A 4 kg battery, 184 mm long and 132 mm wide, slides lengthwise onto a flat 3 mm tray under a drone. I want a guide along each side, the same piece for both, turned end for end.

Datum: the pack's centre, on the tray's top. Two straps, 20 mm wide and 1.2 mm thick, go round pack and tray, centred 61.5 mm toward the closed end and 20.5 mm toward the open end. They run down between pack and guide through slots that reach 70 mm from the centre line. A hand should be able to get at them there. The tray's side edges are 107 mm from the centre line.

Loading is done by feel, often with gloves, and the pack has a soft wrap. In a hard landing it may lean on one guide with 120 N. 400 a year.

The guide has to stop a sliding pack, leave room for straps and weigh little. An angle from 1.52 mm 5052-H32 sheet does this, laser-cut and bent, as this alloy bends without cracking at a 1.6 mm inside radius.

Its 28 mm high wall stands 70 mm from the centre line, which leaves 4 mm beside the pack for the straps. The 16 mm foot points away from the pack and takes three M3 screws. Both ends of the wall flare outward by 30°, so that the pack finds its way in and meets no sharp end.

Four windows, 23 by 15 mm at a 41 mm pitch, give access to the straps. On either side two of them line up with the straps, which is what lets one piece serve both.

The windows leave 66 mm of wall. With 120 N at the top edge, the moment at their lower edge is 2.4 N m, or about 95 MPa. The sheet yields near 190 MPa.

The part in CadQuery (millimetres):

```python
"""Battery fence. The origin is on the tray's top, level with the middle of the pack's length but 70 mm out from its centre line, on the wall's inner face; +y points away from the pack."""

import math
import cadquery as cq

M3_CLEAR = 3.4
SHEET = 1.52  # thickness
SHEET_BEND = 1.6  # inside radius
FENCE_L = 158
FENCE_H = 28
FENCE_FOOT = 16
FLARE_L, FLARE_ANGLE, FLARE_LOW, FLARE_NECK = 11, 30, 6, 2.5  # each end of a fence leads the pack in
FENCE_WINDOW, FENCE_WINDOW_Z, FENCE_PITCH = (23, 15, 1.5), 15.5, 41
FENCE_SCREWS, FENCE_SCREW_AT = (-74, 0, 74), 10.5


def angle_section(foot, high, length):
    """Bent sheet along x, centred: the heel at the origin, a foot along +y and a leg up z."""
    return (
        cq.Workplane("YZ", origin=(-length / 2, 0, 0))
        .polyline([(0, 0), (foot, 0), (foot, SHEET), (SHEET, SHEET), (SHEET, high), (0, high)])
        .close()
        .extrude(length)
        .edges(cq.selectors.NearestToPointSelector((0, 0, 0)))
        .fillet(SHEET_BEND + SHEET)
        .edges(cq.selectors.NearestToPointSelector((0, SHEET, SHEET)))
        .fillet(SHEET_BEND)
    )


neck = FENCE_L / 2 + FLARE_NECK
outer = SHEET_BEND + SHEET
turn = math.radians(FLARE_ANGLE)
flare = (
    cq.Workplane("XY", origin=(0, 0, FLARE_LOW))
    .moveTo(FENCE_L / 2, 0)
    .lineTo(neck, 0)
    .tangentArcPoint((neck + outer * math.sin(turn), outer * (1 - math.cos(turn))), relative=False)
    .polarLine(FLARE_L, FLARE_ANGLE)
    .polarLine(SHEET, FLARE_ANGLE + 90)
    .polarLine(FLARE_L, FLARE_ANGLE + 180)
    .tangentArcPoint((neck, SHEET), relative=False)
    .lineTo(FENCE_L / 2, SHEET)
    .close()
    .extrude(FENCE_H - FLARE_LOW)
)

window_l, window_h, window_r = FENCE_WINDOW
windows = (
    cq.Workplane("XZ", origin=(0, 0, FENCE_WINDOW_Z))
    .rarray(FENCE_PITCH, 1, 4, 1)
    .rect(window_l, window_h)
    .extrude(-SHEET)
    .edges("|Y")
    .fillet(window_r)
)

screws = (
    cq.Workplane("XY")
    .pushPoints([(x, FENCE_SCREW_AT) for x in FENCE_SCREWS])
    .circle(M3_CLEAR / 2)
    .extrude(SHEET)
)

fence = (
    angle_section(FENCE_FOOT, FENCE_H, FENCE_L)
    .union(flare)
    .union(flare.mirror("YZ"))
    .cut(windows)
    .cut(screws)
)

result = fence
```
